Front half of a classroom robot's body shell; 10,000 a year.

Datum: midline, height of the middle sensor place, and the plane where the rear shell meets it. Millimetres: sideways, up; forward where stated.
- Frame plate: face 22 forward, holes for 2 mm screws at ±42.5, +46 and ±10, -35. No screws may show in front.
- Sensor board: face 31.5 forward, screws at 0, ±11.5. Its 27 x 5 connectors at +23, 0 and -23 end 37 forward. Two 7 x 8.5 range eyes at ±10.5, +41.5 end 37.7 forward.
- Sensor modules, 53 x 17, sit over the connectors, one way up only. The backs of their long edges have notches 2.4 wide and 1.4 deep, 6 off the midline toward the robot's left.
- Arm drives pass the flanks from +1 to +41, 10 forward; their holders 15.5 forward below +20.
- Hip links, 20 wide at ±28, swing through the underside, 26 forward.
- A 24 mm neck passes the top; the head turns above +59.
- Loads: a 10 N poke; 18 N lying face down.

A large visible shell with many openings, needed 10,000 times a year, is an injection moulding. ABS is tough and takes thread-forming screws. The wall is 1.8 mm, and the mould opens forward.

Each module sits in a bay 2 mm deep. Its sides slope by 10 degrees and leave about 0.2 mm round the module at the floor. Two small ribs 6 mm off centre in each bay block a module that is turned round. The connectors come through windows with 0.15 mm of play. A raised brow with a flat 38 mm forward holds the windows for the eyes.

Six bosses, 4.2 mm across with 1.6 mm pilots, take the plate's and the board's screws from behind, so no screw shows in front.

Thick spots behind the front would show as sink marks. Without grooves the two bars between the bays would be 3.8 mm thick, and with pilots only as deep as the screws need, the plate's four bosses would be solid posts 4.5 mm across where they meet the wall. So each bar has a groove from behind, 2.1 mm wide at its floor and 2 mm deep, that stops at the board's boss. The plate's pilots run on to a depth of 15 mm in the lower bosses and 9.5 mm in the upper ones. That leaves rings under 1.5 mm thick, and at least 1.5 mm of wall in front of the pilots. The mould's pins for the lower ones are slender and must be exchangeable.

The notches for arms and hips lean 3 degrees, so that the mould's halves shut on each other there without slides. At the seam the inner half of the wall is cut back by 1.4 mm, for a lip on the rear shell.

The part in CadQuery (millimetres):

```python
"""Chest. z counts from the floor, with the middle sensor place at z = 228; forward is -y."""

from math import radians, tan
import cadquery as cq

SHOULDER_Z = 259
NOSE = -10
TAIL = 30
CASE_W = 20
FACE = 20.5
DISC_FACE = 22.5
SHEET = 1.5
PILOT = 1.6
PLATE_START = 10.8
STAY_Y = 12.6
STAY_Z = (230, SHOULDER_Z - PLATE_START)
SHOULDER_GAP = 0.7  # the shells stand clear of the shoulder servo and its plate
CHEST_SCREWS = [(42.5, 274), (10, 193)]  # x, z
CHEST_PILOT_DEPTHS = (9.5, 15)  # on to the front wall, so that no solid post leaves a sink mark
WALL = 1.8
DRAFT = 1
RIB_DRAFT = 0.6
BOSS_D = 4.2
PILOT_DEPTH = 5.2
SHUT_OFF, ROOT_R = 3, 0.8  # the lean of notches in which the mould's halves meet, and the radius of inside corners
LAP_H, LAP_PLAY = 1.2, 0.12  # at each seam the inner half of the rear shell's wall laps into a rebate of the front shell
TORSO_FRONT = [(37, 181.5), (49, 191), (52.5, 222), (53.5, 286)]  # x, z; right half
TORSO_BLEND = 7
CHEST_Y = -39
CHEST_SIDE = [(-27, 181), (CHEST_Y, 191), (CHEST_Y, 264), (-34, 276), (-24, 286)]  # y, z
CHEST_CHEEK = ((36, CHEST_Y, 264), (1, -1.25, -0.05))  # a point and the normal of the slanted flank
COLLAR_FRONT = [(-33, 292), (-20, 263), (20, 263), (33, 292)]
COLLAR_FLOOR = ((0, -37.5, 263), (0, 1, -0.8))
BROW, BROW_Y = (0, 268.5, 37, 18), -38
EYES, EYE = [(10.5, 269.5), (-10.5, 269.5)], (7, 8.5)
PORT_Z = [251, 228, 205]
BAY, BAY_Y = (54.1, 18.1, 3.5), -37  # at its floor a bay stands 0.2 off the module all round
BAY_KEYS, BAY_KEY, BAY_KEY_H = [(6, 8.5), (6, -8.5)], (2, 3, 0.5), 1.2  # ribs that let a module seat one way only
PORT = (27, 5)
PORT_BOARD_Y = -31.5
PORT_SCREWS = [(0, 239.5), (0, 216.5)]
NECK_D = 24
FRONT, SIDE = cq.Plane.named("XZ"), cq.Plane.named("YZ")
FRONT_30 = cq.Plane.named("XZ", (0, -30, 0))


def both(half):
    """A right half and its mirror image, as one outline or one pattern."""
    return list(half) + [(-p[0], *p[1:]) for p in reversed(half) if p[0]]


def corners(x, y, w, h):
    return [(x + i * w / 2, y + j * h / 2) for i, j in ((-1, -1), (1, -1), (1, 1), (-1, 1))]


def anticlockwise(points):
    area = sum(a[0] * b[1] - b[0] * a[1] for a, b in zip(points, points[1:] + points[:1]))
    return points if area > 0 else points[::-1]


def oblong(points, w, h, r=0, inset=0):
    """Rectangles with corner radius r about the points, set in by inset."""
    sketch = cq.Sketch().push(points).rect(w - 2 * inset, h - 2 * inset)
    return sketch.reset().vertices().fillet(r - inset) if r else sketch


def circles(d, points):
    return cq.Sketch().push(points).circle(d / 2)


def pad(sketch, start, end, draft=0):
    """Extrudes a sketch from one level of the front view to another; it narrows on the way by the draft."""
    solid = cq.Workplane("XY").placeSketch(sketch).extrude(abs(end - start), taper=draft)
    if end < start:
        solid = solid.mirror("XY")
    return solid.rotate((0, 0, 0), (1, 0, 0), 90).translate((0, -start, 0))


def flanks(points, view, draft=None):
    """The planes that stand on a convex line in a view. With a draft the line is closed, and they lean in toward the viewer."""
    points, planes = anticlockwise(list(points)), []
    for a, b in zip(points, points[1:] + points[:draft is not None]):
        out = cq.Vector(b[1] - a[1], a[0] - b[0], 0).normalized() + cq.Vector(0, 0, tan(radians(draft or 0)))
        planes.append(cq.Plane(view.toWorldCoords(a), normal=view.toWorldCoords(out) - view.origin))
    return planes


def bevels(*facets, pair=False):
    """Planes from a point and a normal; with pair, their mirror images too."""
    return [cq.Plane((s * p[0], *p[1:]), normal=(s * n[0], *n[1:])) for p, n in facets for s in (1, -1)[:1 + pair]]


def sculpted(planes, blend, inset=0):
    """The body behind all the planes with every edge blended, set in by inset."""
    core = cq.Workplane("XY").box(700, 700, 700)
    for plane in planes:
        core = core.cut(cq.Workplane(plane).workplane(offset=-blend).rect(3000, 3000).extrude(1500))
    hollow = core.solids().val().shell([], blend - inset)
    skin = max(hollow.Shells(), key=lambda s: s.Area())
    return cq.Workplane(obj=cq.Solid.makeSolid(skin))


def bosses(d, points, root, tip):
    """Posts, d across at their tips."""
    return pad(circles(d + 2 * abs(root - tip) * tan(radians(RIB_DRAFT)), points), root, tip, RIB_DRAFT)


def chest_body(inset=0):
    torso = sculpted(
        flanks(both(TORSO_FRONT), FRONT, DRAFT) + flanks(CHEST_SIDE, SIDE) + bevels(CHEST_CHEEK, pair=True),
        TORSO_BLEND, inset,
    ).intersect(cq.Workplane("XZ").rect(1000, 1000).extrude(500))
    collar = sculpted(flanks(COLLAR_FRONT, FRONT_30, -12) + bevels(COLLAR_FLOOR), 2, -inset)
    body = torso.cut(collar)
    if inset == WALL:
        skin, scoop = torso.shells().val(), collar.val()

        def on_rim(edge):
            """Whether an edge lies where the collar breaks through the torso's surface."""
            middle = cq.Vertex.makeVertex(*edge.positionAt(0.5).toTuple())
            return middle.distance(skin) < 1e-3 and middle.distance(scoop) < 1e-3

        body = body.edges().filter(on_rim).fillet(ROOT_R)
    brow = sculpted(
        flanks(corners(*BROW), FRONT_30, 2) + bevels(((0, BROW_Y, 0), (0, -1, 0)), ((0, -20, 0), (0, 1, 0))),
        2.2, inset,
    )
    return body.union(brow)


def seam(inset):
    """A slab as deep as the lap, with the outline of the body at its seam."""
    face = chest_body(inset).faces(">Y").val()
    return cq.Workplane(obj=cq.Solid.extrudeLinear(face, cq.Vector(0, -LAP_H - 0.2, 0)))


def rebate(wall):
    """The room in the front shell for the rear shell's lip."""
    return seam(wall / 2).cut(seam(wall + LAP_PLAY))


def torso_openings():
    """Notches in the rim for the neck, the arm drives with their holders, and the hip links."""
    notches = [(53, SHOULDER_Z - (NOSE + TAIL) / 2, 10, TAIL - NOSE + 2 * SHOULDER_GAP, CASE_W / 2 + SHOULDER_GAP),
               (53, sum(STAY_Z) / 2, 10, STAY_Z[1] - STAY_Z[0] + 2 * SHOULDER_GAP, STAY_Y + 2 * SHEET + SHOULDER_GAP),
               (36, 186, 45, 28, DISC_FACE + SHEET + 2.5)]
    openings = (
        cq.Workplane("XZ")
        .polyline([(0, 278), (NECK_D / 2 + 1.25, 278), (NECK_D / 2 + 1.25, 288), (0, 290)])
        .close()
        .revolve(360, (0, 0, 0), (0, 1, 0))
    )
    for x, z, w, h, depth in both(notches):
        openings = openings.union(pad(oblong([(x, z)], w, h, 0, -depth * tan(radians(SHUT_OFF))), 0, depth, SHUT_OFF))
    return openings


def chest_skin():
    skin = chest_body()
    for z in PORT_Z:
        skin = skin.cut(pad(oblong([(0, z)], *BAY), -CHEST_Y + 0.2, -BAY_Y, 10))
        for x, dz in BAY_KEYS:
            skin = skin.union(pad(oblong([(x, z + dz)], *BAY_KEY), -BAY_Y, BAY_KEY_H - BAY_Y, 10))
    return skin


plate = FACE + SHEET
room = chest_body(WALL)
for z in PORT_Z:  # each bay is backed on its own, which leaves a groove behind each bar between them
    room = room.cut(pad(oblong([(0, z)], BAY[0] + 3.4, BAY[1] + 3.4, 4), -CHEST_Y, -BAY_Y - WALL, 10))
room = room.cut(bosses(BOSS_D, both(CHEST_SCREWS), -CHEST_Y, plate))
room = room.cut(bosses(BOSS_D, PORT_SCREWS, -CHEST_Y, -PORT_BOARD_Y))

chest = chest_skin().cut(room).cut(rebate(WALL)).cut(torso_openings())
for z in PORT_Z:
    chest = chest.cut(pad(oblong([(0, z)], *PORT, 2.4, -0.15), 34, -CHEST_Y))
for eye in EYES:
    chest = chest.cut(pad(oblong([eye], *EYE, 1, -0.15), 34, -CHEST_Y))
for screw, depth in zip(CHEST_SCREWS, CHEST_PILOT_DEPTHS):
    chest = chest.cut(pad(circles(PILOT, both([screw])), plate, plate + depth))
chest = chest.cut(pad(circles(PILOT, PORT_SCREWS), -PORT_BOARD_Y, PILOT_DEPTH - PORT_BOARD_Y))

result = chest
```
